Inside an optical encoder, a glass disc turns between a sensor and a lamp. We need one part that closes the space round the disc against dust and holds the lamp over the tracks.

Heights start at the ledge it stands on, which surrounds a step 50.8 mm across and 1.5 high. The main board, 54 mm across, closes the top at 13. Screw heads outside leave a circle of 55.4 mm. The glass is 36 mm across, its upper face at 9. The lamp is a 3 mm LED with a 3.8 mm collar, shining down at radius 15, angle 270°; its collar rests at 14.5. There the board has a notch 6 mm wide, from radius 11.5 out to its edge. From 18 mm off the axis outwards the notch is 13 mm wide: it reaches 3 mm to one side of the lamp's centre and 10 mm to the other, towards angle 0°. The sensor's eight leads, 0.5 mm thick, rise through that wider side in a row 21.5 mm off the axis. A 2 mm hole in the step, at radius 23.3, angle 135°, sets the angle.

It gets to about 105 °C. The part is bonded in. Yearly need: 10,000.

Wall, lamp holder and locating peg go into one moulding, so the lamp's place over the tracks depends on a single part. PBT with 30% glass stays stiff at 105 °C.

The ring has a 51 mm bore, 0.1 mm clear of the step all round, and a 1.3 mm wall. It is 13 mm high and meets the board's underside. The wall thickens slightly towards that edge, where the mould parts, and at 53.9 mm it still clears the screw heads.

The lamp sits in a sleeve 5.6 mm across with a 3.05 mm hole. The sleeve reaches from 10, 1 mm above the glass, up to 14.5 through the board's notch. A shelf 1.5 mm thick, just under the board, joins it to the wall.

The shelf also closes the board's notch. An arm 4.6 mm wide would hold the lamp, but beside it and the sleeve about 65 mm² of the notch would stay open above the disc. So the shelf reaches 4 mm to one side of the lamp's centre and 11 mm to the other, from 10.5 mm off the axis out to the wall, and laps the notch's edges by 1 mm. The sensor's leads rise through a 1 mm slot in it. The slot is open at the shelf's 11 mm side, so that they can be laid in before the board goes on, and is then sealed with adhesive.

The peg is 1.95 mm in a 2 mm hole and 2 mm deep. It hangs on a column moulded to the wall, which stops 0.2 mm above the step, so the ring seats on its rim and not on the column.

CAD program (CadQuery, mm):

```python
"""Dust ring. Walls in the room round the disc, and holds the lamp over its tracks; a peg clocks it in the housing.

The ring stands on z = 0, the ledge. EAR_T, ENCODER_FLOOR, BOARD_Z and LAMP_Z count from the housing's mounting face, 2.5 below the ledge.
"""

from math import cos, radians, sin
import cadquery as cq

EAR_T = 2.5
ENCODER_FLOOR = 4
TRACK_R = 15
BOARD_Z = 15.5
RING_BORE, RING_WALL, HOLDER_D, HOLDER_T, LAMP_D, LAMP_Z = 51, 1.3, 5.6, 1.5, 3, 17
PEG_R, PEG_ANGLE, PEG_D, PEG_L, PEG_PLAY = 23.3, 135, 2, 2, 0.05
SHELF, SHELF_EDGE = (-4, 11), -10.5  # laps the edges of the main board's notch by 1
SENSOR_PAD_Y, LEAD_SLOT_X, LEAD_SLOT_W = -21.5, 2.5, 1  # the sensor's leads are laid in from the shelf's side


def polar(r, angle):
    return r * cos(radians(angle)), r * sin(radians(angle))


def half_section(*points):
    """A profile to revolve about z, from (diameter, z) points."""
    return cq.Workplane("XZ").polyline([(d / 2, z) for d, z in points]).close()


PEG_XY = polar(PEG_R, PEG_ANGLE)
RING_H = BOARD_Z - EAR_T

outside, lean, seat, under = RING_BORE + 2 * RING_WALL, 0.3, LAMP_Z - EAR_T, RING_H - HOLDER_T

# it runs into the wall at 45 degrees
shelf = (
    half_section((0, under), (RING_BORE - 1.2, under), (RING_BORE + 1, under - 1.1), (RING_BORE + 1, RING_H), (0, RING_H))
    .revolve(360, (0, 0, 0), (0, 1, 0))
    .intersect(
        cq.Workplane("XY")
        .box(SHELF[1] - SHELF[0], RING_BORE / 2, 5, centered=False)
        .translate((SHELF[0], SHELF_EDGE - RING_BORE / 2, RING_H - 5))
    )
)

holder = cq.Workplane("XY", origin=(0, -TRACK_R, RING_H)).circle(HOLDER_D / 2).extrude(-3)
ring = (
    half_section((RING_BORE, 0), (outside, 0), (outside + lean, RING_H), (RING_BORE - lean, RING_H))
    .revolve(360, (0, 0, 0), (0, 1, 0))
    .union(shelf)
    .union(holder)
)
# only below the shelf: above it, a root would foul the board's notch
ring = ring.edges(
    cq.selectors.BoxSelector(
        (-HOLDER_D / 2 - 0.1, -TRACK_R - HOLDER_D / 2 - 0.1, under - 0.1),
        (HOLDER_D / 2 + 0.1, -TRACK_R + HOLDER_D / 2 + 0.1, under + 0.1),
        boundingbox=True,
    )
).fillet(0.5)

lamp_seat = cq.Workplane("XY", origin=(0, -TRACK_R, RING_H)).circle(HOLDER_D / 2).extrude(seat - RING_H)
lamp_hole = cq.Workplane("XY", origin=(0, -TRACK_R, 0)).circle(LAMP_D / 2 + 0.025).extrude(seat + 1)
lead_slot = (
    cq.Workplane("XY")
    .box(SHELF[1] - LEAD_SLOT_X + 0.5, LEAD_SLOT_W, 2, centered=(False, True, False))
    .translate((LEAD_SLOT_X, SENSOR_PAD_Y, RING_H - 2))
)
rib = (
    cq.Workplane(cq.Plane(origin=(*polar(PEG_R + 1, PEG_ANGLE), RING_H), xDir=(*polar(1, PEG_ANGLE), 0), normal=(0, 0, -1)))
    .slot2D(2 + PEG_D + 0.4, PEG_D + 0.4)
    .extrude(BOARD_Z - ENCODER_FLOOR - 0.2, taper=0.6)
)
peg = (
    cq.Workplane("XY", origin=(*PEG_XY, ENCODER_FLOOR - EAR_T - PEG_L))
    .circle((PEG_D - PEG_PLAY) / 2)
    .extrude(PEG_L + 1)
)

result = ring.union(lamp_seat).cut(lamp_hole).cut(lead_slot).union(rib).union(peg)
```
